This pinion makes the last reduction in a steering servo, so any looseness in it shows at the horn. It turns on a fixed, ground barrel 2.975 mm across and 5 mm long.

Heights are from the pinion's lower end. Another gear's end face lies 0.05 below and a brass bush's face at 5.4. It drives a 31-tooth wheel, module 0.5, 20 degrees, shift -0.2, at 11.15 centres, with teeth up to 2.8. The ratio is 31:13. It also carries its own driving wheel, 1.8 thick, from 3.2 to 5.0, which must never slip on it.

Torque is 0.42 N m at stall, speed up to 183 rpm, greased. Our grinder can't enter bores under 3 mm. We need 20,000 a year.

The bore decides the steering feel, so it is ground to 3.0 mm after hardening. That leaves 0.025 mm of play on the barrel, some of which closes when the wheel is pressed on.

Thirteen teeth with a shift of +0.5 have an 8.0 mm tip and a 5.75 mm root, so 1.37 mm of steel remains over the bore. At stall they carry 0.42 / 0.00325, or about 130 N, friction included. I use 42CrMo4, turned from bar, hobbed, hardened and blackened.

The wheel needs a joint that can't slip. For the last 2.0 mm the teeth are turned down to 6.8 mm, and this stub presses into a matching toothed hole. The step behind it sets the wheel's height. The stub is ground for the fit. It stands 0.2 mm out of the wheel, so the pinion's end, not the wheel, meets the bush. The overall length of 5.2 mm leaves running play between the neighbours.

The model, in CadQuery:

```python
"""Third pinion, drawn upside down: z = 0 is the stub's end, which is the upper end in the servo."""

import math
import cadquery as cq

MESH_4 = (0.5, 13, 31, 0.5, -0.2, 0.01)  # module, teeth of pinion and wheel, profile shifts of pinion and wheel, backlash taken off each gear's teeth
PRESSURE_ANGLE = 20


def pinion_of(mesh):
    return mesh[0], mesh[1], mesh[3], mesh[5]


def tip_d(gear):
    module, teeth, shift, _ = gear
    return module * (teeth + 2 + 2 * shift)


def root_d(gear):
    module, teeth, shift, _ = gear
    return module * (teeth - 2.5 + 2 * shift)


THIRD_BORE = 3
PINION_3_Z, PINION_3_L = 19.6, 5.2
WHEEL_3_Z = 22.8
STUB_3_D = 6.8
STUB_3_L = PINION_3_Z + PINION_3_L - WHEEL_3_Z
EDGE_BREAK = 0.1


def polar(radius, angle):
    return radius * math.cos(angle), radius * math.sin(angle)


def half_tooth(gear, radius):
    """Half the angle that an involute tooth spans at a radius."""
    module, teeth, shift, backlash = gear
    pressure = math.radians(PRESSURE_ANGLE)
    base = module * teeth / 2 * math.cos(pressure)
    thickness = module * (math.pi / 2 + 2 * shift * math.tan(pressure)) - backlash
    local = math.acos(min(base / radius, 1))
    return thickness / (module * teeth) + math.tan(pressure) - pressure - math.tan(local) + local


def gear_outline(gear):
    """Involute teeth, the first on +X."""
    module, teeth, *_ = gear
    root, tip, pitch = root_d(gear) / 2, tip_d(gear) / 2, 2 * math.pi / teeth
    start = max(root, module * teeth / 2 * math.cos(math.radians(PRESSURE_ANGLE)))
    start = start if start - root > module / 10 else root
    radii = [start + (tip - start) * (k / 4) ** 1.5 for k in range(5)]
    foot = half_tooth(gear, start)
    outline = cq.Workplane("XY").moveTo(*polar(root, -foot))
    for k in range(teeth):
        at = k * pitch
        rising, falling = ([polar(r, at + side * half_tooth(gear, r)) for r in radii] for side in (-1, 1))
        if start > root:
            outline = outline.lineTo(*rising[0])
        outline = (
            outline.spline(rising[1:], includeCurrent=True)
            .threePointArc(polar(tip, at), falling[-1])
            .spline(falling[-2::-1], includeCurrent=True)
        )
        if start > root:
            outline = outline.lineTo(*polar(root, at + foot))
        outline = outline.threePointArc(polar(root, at + pitch / 2), polar(root, at + pitch - foot))
    return outline.close()


def pinion_profile(gear, length, stub_d, stub_l):
    """Radius and height round a pinion's blank, from the stub's end."""
    tip, stub = tip_d(gear) / 2, stub_d / 2
    return [(stub - 2 * EDGE_BREAK, 0), (stub, 2 * EDGE_BREAK), (stub, stub_l), (tip, stub_l), (tip, length - EDGE_BREAK), (tip - EDGE_BREAK, length)]


gear = pinion_of(MESH_4)
length = PINION_3_L
stub_d = STUB_3_D
stub_l = STUB_3_L
bore_d = THIRD_BORE

bore = bore_d / 2
pinion = (
    cq.Workplane("XZ")
    .polyline([(bore, EDGE_BREAK), (bore + EDGE_BREAK, 0), *pinion_profile(gear, length, stub_d, stub_l), (bore + EDGE_BREAK, length), (bore, length - EDGE_BREAK)])
    .close()
    .revolve(360, (0, 0, 0), (0, 1, 0))
    .intersect(gear_outline(gear).extrude(length))
)

result = pinion
```
